Each front leg of our rover is a pair of 3 mm aluminium plates, 31.75 mm apart. The wheel stands 104 mm outside their middle, so its load of up to 260 N twists the leg. We need a member between the plates that takes this twist, two a year.

Use the leg's centre line, with a datum on it; plus runs towards the rocker's hub. M5 bolts cross both plates at −105 mm, 8 mm above and 8 mm below the line. Two more, which also hold a cover, cross at +35 and +95 mm, 8 mm below the line. All are tightened fully, and the plates must not be drawn together.

The wheel strut's bracket leaves room from −118 mm on. The hub, 76 mm across, is centred at +161.7 mm, 7.5 mm above the line. Stones and dust hit the leg.

Twist calls for a closed section. A 31.75 mm square tube in 6061-T6 fills the gap between the plates exactly and needs only sawing and drilling. With a 2.1 mm wall the worst load, 260 × 0.104 = 27 N m, gives 27,000 / (2 × 879 × 2.1) = 7 MPa in shear. Stiffness is the point, not strength.

The tube runs from −117 to +122 mm. That is as long as bracket and hub allow, and it leaves little of the plates unsupported.

M5 bolts tightened across a hollow tube would squash its walls. So the four cross holes are 10.1 mm, not 5.5: each takes a 10 mm spacer as long as the tube is wide, and the clamping force goes from plate to plate through that. The spacers are glued into the tube, for they also bring it the twist: with 0.1 mm of play, the leg could turn 0.2° at either end before the tube took any load. At 8 mm off the line, the spacers still clear the tube's inner walls by 0.8 mm.

It is black anodised against wear and weather.

The part in CadQuery (millimetres):

```python
"""Front leg box."""

import cadquery as cq

SHEET = 3.04
SEAT = 0.1  # on the diameter, where a spacer or a bought unit's inner part is free

# a square tube between the plates takes the wheel's twist
LEG_BOX_SIDE = 31.75
LEG_BOX_WALL = 2.1
LEG_BOX_CORNER = 0.5
LEG_BOX_SPACER = 10
LEG_BOX_PAIR = 8

# along and under each cover
FRONT_BOX_Z = -6
FRONT_BOX_SPAN = (-117, 122)
FRONT_BOX_PAIRS = (-105,)

COVER_BOLT_DROP = 17
FRONT_COVER_BOLTS = (35, 95)

cover_bolts = [(y, SHEET - COVER_BOLT_DROP - FRONT_BOX_Z) for y in FRONT_COVER_BOLTS]
end_bolts = [(y, way * LEG_BOX_PAIR) for y in FRONT_BOX_PAIRS for way in (1, -1)]

start, end = FRONT_BOX_SPAN
length = end - start
bore = LEG_BOX_SIDE - 2 * LEG_BOX_WALL

tube = (
    cq.Workplane("XZ", origin=(0, end, 0))
    .rect(LEG_BOX_SIDE, LEG_BOX_SIDE)
    .extrude(length)
    .edges("|Y")
    .fillet(LEG_BOX_CORNER)
)
inside = cq.Workplane("XZ", origin=(0, end, 0)).rect(bore, bore).extrude(length)

# For the spacers, which keep the bolts from crushing the tube.
holes = (
    cq.Workplane("YZ")
    .pushPoints(cover_bolts + end_bolts)
    .circle((LEG_BOX_SPACER + SEAT) / 2)
    .extrude(LEG_BOX_SIDE, both=True)
)

result = tube.cut(inside).cut(holes)
```
